Front panel of a hi-fi amplifier, 440 × 90, seen from up close; no fixing may show on its face. Datum (mm): centre of the face, x right, z up, y back.

Level control, mounted at y 10: M7 bush 9 long; tab Ø2.8 × 2 at x −10; its Ø52 knob ends at y 4. Buttons Ø6.3, collars Ø8 behind: x −136, ±50/70/90, z −24.5. Lamps Ø2, on Ø3.8 bodies from y 5 back: x −140/−132, ±50/70/90, z −16. Infrared window: x 136, z −24.5, nose Ø6.2, flange Ø9.6 from y 2 back. Badge 47 × 10 × 0.8: left edge, z 21. Behind, M3: control board x ±60, z −8 and x ±113, z −24.5; tray x ±208.5, z −10/24 and x ±100, z −35.5. The cover's front edge rests at z 41.5, M3 at x −130/0/130, y 16.5, sides at x ±217.5. 3,000 a year.

A constant section suits this panel: 3,000 pieces use about 1.3 km of profile a year, so I extrude it in 6063-T6, then machine, bead blast and anodise it. The die forms the 10 mm plate, the 14 × 4 mm bevels and a rear ledge 12 long and 5 thick for the cover's screws. The ledge is cut back to 424 mm to clear the cover's sides.

Ten M3 holes from behind stop at 6.5 mm. They leave 3.5 mm behind the flat face, 2.5 mm behind the badge and about 1.8 mm behind the lower bevel.

The 9 mm bush can't clamp through 10 mm, so a Ø55 recess leaves a 5 mm web and gives the knob 1.5 mm all round. Button holes are Ø6.6. Lamp holes are Ø2.2, with a Ø4.8 bore behind whose conical end guides the lamp in. The badge's pocket is 1 mm deep, so the badge lies 0.2 mm below the face.

CAD program (OpenSCAD, mm):

```openscad
// Fascia.

$fn = 96;
eps = 0.01;

WIDTH = 440;
FASCIA_H = 90;
MID_Z = 55;
BEVEL_H = 14;
FASCIA_T = 10;
BEVEL_T = 4;
// the cover's front edge is screwed down on it
LEDGE_W = 424;
LEDGE_L = 12;
LEDGE_T = 5;
LEDGE_Y = 16.5;
RECESS_D = 55;
RECESS_DEPTH = 5;
BUSH_HOLE = 7.2;
SOURCE_X = [-90, -70, -50, 50, 70, 90];
POWER_X = -136;
EYE_X = 136;
BUTTON_X = concat([POWER_X], SOURCE_X);
BUTTON_Z = -24.5;
BUTTON_HOLE = 6.6;
LAMP_X = concat([POWER_X - 4, POWER_X + 4], SOURCE_X);
LAMP_Z = -16;
LAMP_HOLE = 2.2;
LAMP_BORE = 4.8;
LAMP_BORE_DEPTH = 6;
EYE_D = 6.4;
EYE_BORE = 10;
EYE_BORE_DEPTH = 8;
BADGE_L = 47;
BADGE_H = 10;
BADGE_R = 2;
BADGE_Z = 21;
BADGE_GAP = 0.5;
BADGE_DEPTH = 1;
BLIND_DEPTH = 6.5; // blind M3 holes
POT_TAB_X = -10;
POT_TAB_HOLE = 3;
POT_TAB_DEPTH = 3;
FOOT_H = 8;
PAD_T = 3;
TRAY_Z = PAD_T + FOOT_H;
CASE_W = 434;
CASE_H = 85.5;
SCREW_IN = 8.5; // from the tray's side or underside to its nearest screws
TAB_SCREWS = [for (s = [-1, 1], z = [34, 68]) [s * (CASE_W / 2 - SCREW_IN), z]];
FRONT_SCREWS = concat(TAB_SCREWS, [for (x = [-100, 100]) [x, SCREW_IN]]);
TOP_X = [-130, 0, 130];
SPACERS = [for (s = [-1, 1], p = [[60, -8], [113, BUTTON_Z]]) [s * p.x, p.y]];
SWITCHES = [for (x = BUTTON_X) [x, BUTTON_Z]];
LAMPS = [for (x = LAMP_X) [x, LAMP_Z]];

LEDGE_Z = TRAY_Z + CASE_H - MID_Z;
FASCIA_TAPS = concat(SPACERS, [for (p = FRONT_SCREWS) [p.x, TRAY_Z + p.y - MID_Z]]);

// The upright plane at depth y, with its normal toward the front.
module across(y) {
    translate([0, y, 0]) rotate([90, 0, 0]) children();
}

module fascia_section() {
    top = FASCIA_H / 2;
    polygon([
        [BEVEL_T, -top], [FASCIA_T, -top], [FASCIA_T, top],
        [BEVEL_T, top], [0, top - BEVEL_H], [0, BEVEL_H - top]
    ]);
}

// Holes drilled from the back of the fascia toward the front.
module drill(places, d, depth) {
    across(FASCIA_T)
        for (p = places)
            translate([p.x, p.y, -eps]) cylinder(d = d, h = depth + eps);
}

module lamp_bore() {
    r = LAMP_BORE / 2;
    drill_tip = r / tan(59);
    rotate_extrude()
        polygon([
            [0, -eps], [r, -eps], [r, LAMP_BORE_DEPTH],
            [0, LAMP_BORE_DEPTH + drill_tip]
        ]);
}

module badge_outline() {
    r = BADGE_R + BADGE_GAP;
    offset(r = r)
        square([2 * (BADGE_L + BADGE_GAP) - 2 * r, BADGE_H + 2 * BADGE_GAP - 2 * r], center = true);
}

module fascia() {
    through = FASCIA_T + eps;

    difference() {
        union() {
            rotate([90, 0, 90])
                linear_extrude(height = WIDTH, center = true) fascia_section();

            // the ledge stops short of the cover's sides
            translate([-LEDGE_W / 2, FASCIA_T - eps, LEDGE_Z - LEDGE_T])
                cube([LEDGE_W, LEDGE_L + eps, LEDGE_T]);
        }

        for (x = TOP_X)
            translate([x, LEDGE_Y, LEDGE_Z - LEDGE_T - eps])
                cylinder(r = 1.5, h = LEDGE_T + 2 * eps);

        across(RECESS_DEPTH)
            cylinder(d = RECESS_D, h = RECESS_DEPTH + eps, $fn = 192);

        across(BADGE_DEPTH)
            translate([-WIDTH / 2, BADGE_Z, 0])
                linear_extrude(height = BADGE_DEPTH + eps) badge_outline();

        drill(SWITCHES, BUTTON_HOLE, through);
        drill([[0, 0]], BUSH_HOLE, through);
        drill(LAMPS, LAMP_HOLE, through);
        drill([[EYE_X, BUTTON_Z]], EYE_D, through);
        drill([[EYE_X, BUTTON_Z]], EYE_BORE, EYE_BORE_DEPTH);
        drill([[POT_TAB_X, 0]], POT_TAB_HOLE, POT_TAB_DEPTH);
        drill(FASCIA_TAPS, 3, BLIND_DEPTH);

        across(FASCIA_T)
            for (p = LAMPS)
                translate([p.x, p.y, 0]) lamp_bore();
    }
}

fascia();
```
